- One shape for both sides of a robot's forearm. On one side it hides a belt drive, on the other a cable plug.
- Datum: wrist axis and the forearm's mid-plane; x toward the elbow, y across the forearm, z outward.
- Seat: a plate with its outer face at z 45, outlined by the hull of two discs, radius 45 about 0/0 and radius 42 about 165/0.
- M3 threads in the plate, 7 deep: 32/±39 and 168/±36.5.
- Belt side: turning screw heads reach z 65.5 within 13 mm of the wrist axis; a pulley at x 102 reaches z 62.
- The forearm works under coffee spouts, close to customers' hands; splashes and daily wiping.
- 120 a year, two for each robot.

Everything is symmetrical about the forearm's centre line, so a single cover turned over fits both sides. It is printed in PA12 and painted; 120 a year wouldn't repay a mould.

The height follows from the screw heads at z 65.5. The top is slightly crowned, highest at x 50 with z 71.5, on a 1400 mm radius. Inside the 2.5 mm wall that leaves 2.1 mm over the heads at the worst point, x −13, and over 5 mm at the pulley. Printing can take 0.3 mm of the 2.1 mm, and a hand that pushes with 50 N bends the wall by about 0.6 mm (reckoned as a clamped disc of 40 mm radius, PA12 at 1700 MPa), so 1.2 mm remains. A top at z 70 would leave 0.6 mm over the heads, 0.3 mm too little, and the hand would push the wall onto them as they turn. The crown lets the forearm taper toward the elbow, where nothing underneath needs the height: it is about 9 mm lower at the tail.

Edges are rounded by 13 mm for hands and cloths. Four M3 × 8 screws sit in 6.2 mm wells on a 3 mm floor, inside pillars of 9.5 mm, and so bear on the plate and don't bend the shell.

Two things keep splashes out. The wells are 13 to 18 mm deep over the screw heads; left open, they would collect milk where no cloth reaches. Each is closed by a ribbed plug of food-grade silicone, 10 mm long and 7 mm across the ribs, which still grips if printing leaves the well 0.3 mm wide. The wells open in the rounded edge, so the plug's top is cut at 38° to lie flush there. The rim reaches 77 mm past the nearest screws at the wrist; laid dry on the plate, it would let coffee creep in to the belt and the cable plug. It is fitted on a thin bead of food-grade silicone sealant, of a neutral-curing kind, which gives off no acid to attack the plug's contacts. Plugs and bead are renewed whenever the cover comes off.

The model, in build123d; the plugs and the sealant aren't drawn:

```python
"""Forearm cover."""

import math
from functools import cache
from build123d import *

CLEAR = {2: 2.4, 2.5: 2.9, 3: 3.4, 4: 4.5, 5: 5.5, 6: 6.6, 8: 9, 10: 11}
COUNTERBORE = {3: 6.2, 4: 7.6, 5: 9.2}
COVER_WALL, COVER_SEAT = 2.5, 3
FOREARM_W = 70
FORE_CHEEK_T = 10
WRIST_R = 45
COLLAR_R = 42
FORE_TAIL = 165
FORE_COVER_W, FORE_CROWN_X, FORE_CROWN_R = 143, 50, 1400  # high enough that a hand can't push the shell onto the turning screw heads
FORE_COVER_SCREWS = [(x, side * y) for x, y in ((32, 39), (168, 36.5)) for side in (-1, 1)]
CUT = Mode.SUBTRACT


def polar(r, degrees, at=(0, 0)):
    return at[0] + r * math.cos(math.radians(degrees)), at[1] + r * math.sin(math.radians(degrees))


def slab(sketch, z0, z1, mode=Mode.ADD, plane=Plane.XY):
    """A sketch extruded between two levels of a plane."""
    return extrude([plane.offset(z0) * f for f in sketch.faces()], amount=z1 - z0, dir=plane.z_dir, mode=mode)


def rounds(points, d, z0, z1, mode=CUT, plane=Plane.XY):
    """Holes, or with Mode.ADD bosses, between two levels of a plane."""
    with BuildSketch() as s:
        with Locations(*points):
            Circle(d / 2)
    slab(s.sketch, min(z0, z1), max(z0, z1), mode, plane)


def counterbores(points, m, face, seat, far, plane=Plane.XY):
    rounds(points, COUNTERBORE[m], face, seat, plane=plane)
    rounds(points, CLEAR[m], seat, far, plane=plane)


def hull(*discs, inset=0):
    """Arcs and tangents round discs (centre, radius), given anticlockwise."""
    discs = [(c, r - inset) for c, r in discs]
    normals = [math.degrees(math.atan2(b[1] - a[1], b[0] - a[0]) - math.acos((ra - rb) / math.dist(a, b))) for (a, ra), (b, rb) in zip(discs, discs[1:] + discs[:1])]
    with BuildSketch() as s:
        with BuildLine():
            for k, ((a, ra), (b, rb)) in enumerate(zip(discs, discs[1:] + discs[:1])):
                CenterArc(a, ra, normals[k - 1], (normals[k] - normals[k - 1]) % 360)
                Line(polar(ra, normals[k], a), polar(rb, normals[k], b))
        make_face()
    return s.sketch


FRONT = Plane.XZ  # its x runs toward the elbow, its y is the part's z; its levels run toward -y


@cache
def side_cover(discs, screws, rim, top, edge, crown=None):
    """The shell on the plate's outer face, with rounded edges and screw wells; crown: (x of its highest line, radius)."""
    def dome(inset):
        with BuildPart() as solid:
            slab(hull(*discs, inset=inset), rim, top - inset + bool(crown))
            if crown:
                rounds([(crown[0], top - crown[1])], 2 * (crown[1] - inset), -100, 100, Mode.INTERSECT, FRONT)
            fillet(solid.faces().sort_by(Axis.Z)[-1].edges(), edge - inset)
        return solid.part

    outer, room = dome(0), dome(COVER_WALL)
    with BuildPart() as hollow:
        add(room)
        rounds(screws, 9.5, rim, top)
    with BuildPart() as p:
        add(outer)
        add(hollow.part, mode=CUT)
        counterbores(screws, 3, top, rim + COVER_SEAT, rim)
    return p.part


FORE = (((0, 0), WRIST_R), ((FORE_TAIL, 0), COLLAR_R))
FORE_CHEEK = (FOREARM_W / 2, FOREARM_W / 2 + FORE_CHEEK_T)


@cache
def make_forearm_cover():
    """Fitted on a bead of silicone sealant, with a silicone plug in each screw well."""
    return side_cover(FORE, tuple(FORE_COVER_SCREWS), FORE_CHEEK[1], FORE_COVER_W / 2, 13, (FORE_CROWN_X, FORE_CROWN_R))


result = make_forearm_cover()
```
